- Holds a supply lead's rubber grommet down on an actuator's housing, so that a tug on the lead can't lift it.
- Datum: the lead's axis, above the place where its cores turn down; x against the lead's way out, y rearward, z up.
- Seat: flat pad on the housing at z −8, from x −6.5 to 6.3 and y −12.7 to 5.1, its corners rounded to R0.9.
- Grommet: from x −6.4 to 4.6, a round top of R3.6 about the axis on straight sides down to the seat. The lead leaves toward −x. A bung under the grommet sits 2.8 mm deep in the housing and takes a pull along the lead.
- Screw: one ST2.9, countersunk, at x −0.2, y −8.7.
- In sight on top of the housing; wiped clean.
- 30,000 a year.

One screw beside the lead must hold the grommet on the other side of it, so the piece has to be stiff: PA6-GF30, moulded.

A hood follows the grommet's round top with a wall of 1.4 mm. Inside it has R3.5, which squeezes the rubber by 0.1 mm and stops it from working loose. The end at +x is closed; the other is open for the lead.

A flange 3 mm thick runs forward from the hood to y −12.5 and takes the screw, whose head lies just below its face. The outline stays within the pad except at the hood's two rear corners. These are square where the pad's are round, and overhang it by 0.2 mm at −x and 0.1 mm at +x. Before the part is made, they must be rounded in plan to R1, like the front ones. Outside, the ends and the flange's front have 1° of draft; the hood's long sides have 0.7°, inside and out. The mould parts at the foot.

The part in CadQuery (millimetres):

```python
"""Cable retainer."""

import cadquery as cq

CLEAR_SMALL = 3.2
CABLE_Y = -14
CABLE_Z = 47
PEDESTAL_TOP, OUTLET_X = 39, (-6.4, 6)
RETAINER_R, RETAINER_WALL, RETAINER_FRONT, RETAINER_FLANGE, RETAINER_SCREW_Y = 5, 1.4, -26.5, 3, -22.7


def patch(u0, u1, v0, v1, radius=0.0):
    """A rectangle by its sides."""
    area = cq.Sketch().push([((u0 + u1) / 2, (v0 + v1) / 2)]).rect(u1 - u0, v1 - v0).reset()
    if radius:
        area = area.vertices().fillet(radius).reset()
    return area


RETAINER_SCREW_X = sum(OUTLET_X) / 2
GROMMET_R = RETAINER_R - RETAINER_WALL


def arch(x, r, foot, spread=0.0):
    """A round top about the cable on two walls down to foot, in (y, z) from the cable's axis."""
    return (
        cq.Workplane("YZ", origin=(x, 0, 0))
        .moveTo(r, 0)
        .lineTo(r + spread, foot)
        .lineTo(-r - spread, foot)
        .lineTo(-r, 0)
        .threePointArc((0, r), (r, 0))
        .close()
    )


SEAT = PEDESTAL_TOP - CABLE_Z

x0, x1 = OUTLET_X
seat = cq.Workplane("XY", origin=(0, 0, SEAT))

flange = seat.placeSketch(patch(x0, x1, RETAINER_FRONT - CABLE_Y, 0)).extrude(RETAINER_FLANGE)
envelope = seat.placeSketch(patch(x0, x1, RETAINER_FRONT - CABLE_Y, RETAINER_R + 2, 1)).extrude(
    RETAINER_R - SEAT + 1, taper=1
)

# room for the grommet
inside = (
    cq.Workplane("XZ", origin=(0, RETAINER_R, 0))
    .polyline([
        (x0 - 1, SEAT),
        (x1 - RETAINER_WALL + 0.1, SEAT),
        (x1 - RETAINER_WALL - 0.1, RETAINER_R),
        (x0 - 1, RETAINER_R),
    ])
    .close()
    .extrude(2 * RETAINER_R)
    .intersect(arch(x0 - 1, GROMMET_R - 0.1, SEAT, 0.1).extrude(x1 - x0 + 1))
)

screw = (RETAINER_SCREW_X, RETAINER_SCREW_Y - CABLE_Y)
flange_top = cq.Workplane("XY", origin=(0, 0, SEAT + RETAINER_FLANGE))
screw_seat = cq.Workplane("XY", origin=(0, 0, SEAT + RETAINER_FLANGE - 0.3))

retainer = (
    arch(x0, RETAINER_R - 0.1, SEAT, 0.1)
    .extrude(x1 - x0)
    .union(flange)
    .intersect(envelope)
    .cut(inside)
    .copyWorkplane(flange_top)
    .pushPoints([screw])
    .hole(2 * 2.8, 0.3)
    .copyWorkplane(screw_seat)
    .pushPoints([screw])
    .cskHole(CLEAR_SMALL, 2 * 2.8, 90, RETAINER_FLANGE)
)

result = retainer
```
